- Connects two AA cells, side by side, in series.
- Datum: the point midway between the cells' axes, which are 14.55 mm apart.
- One end meets a plus pole, a nub 5.1 mm across. The other carries a soldered conical spring with a base of 6.8 mm, which presses with about 4.3 N.
- A plastic stud of 1.9 mm stands at the datum. Its end is headed over by heat, to 3.8 mm.
- Beside it, 7.275 mm from the datum and square to the line of the cells, stands a post 6.8 mm across. Do not touch it.
- Current: 3 A at the peak.
- Cells are changed often, and rooms may be damp.
- Yearly need: 300,000.

A flat strip does this job, so it is stamped from 0.3 mm steel. Nickel plating keeps the contact faces clean and takes solder.

The width has little freedom. The spring's base needs 6.8 mm, and the post allows less than 7.75 mm. I take 7 mm, which leaves almost 0.4 mm to the post.

The strip runs 3.5 mm past each cell's axis, so the spring's base lies fully on it. The length is 14.55 + 7 = 21.55 mm.

Steel conducts less well than brass, but the path is short: 0.15 µΩ m x 14.55 mm / (7 x 0.3 mm²) is about 1 mΩ, or 3 mV at 3 A.

One 2 mm hole fits over the stud. The bare strip is symmetrical, so the spring can be soldered to either end. After that it must be laid in with the spring at the minus pole: the other way round it still fits the stud, but leaves that cell loose and without sure contact. Corners of 1 mm radius leave no sharp points.

The part in FreeCAD (millimetres):

```python
"""Cell bridge. A flat strip staked on a stud; it serves one cell or joins two, and carries a spring for a minus pole."""

import FreeCAD as App
import Part
from FreeCAD import Vector

CELL_PITCH = 14.55
CONTACT_T, CONTACT_W, CONTACT_END, STUD_D = 0.3, 7, 3.5, 2

poles = 2

end = CELL_PITCH / 2 + CONTACT_END
start = -end if poles == 2 else -CONTACT_END
contact = Part.makeBox(end - start, CONTACT_W, CONTACT_T, Vector(start, -CONTACT_W / 2, 0))
contact = contact.makeFillet(1, [e for e in contact.Edges if e.BoundBox.ZLength > CONTACT_T / 2])
contact = contact.cut(Part.makeCylinder(STUD_D / 2, CONTACT_T))

result = contact
Part.show(result)
```
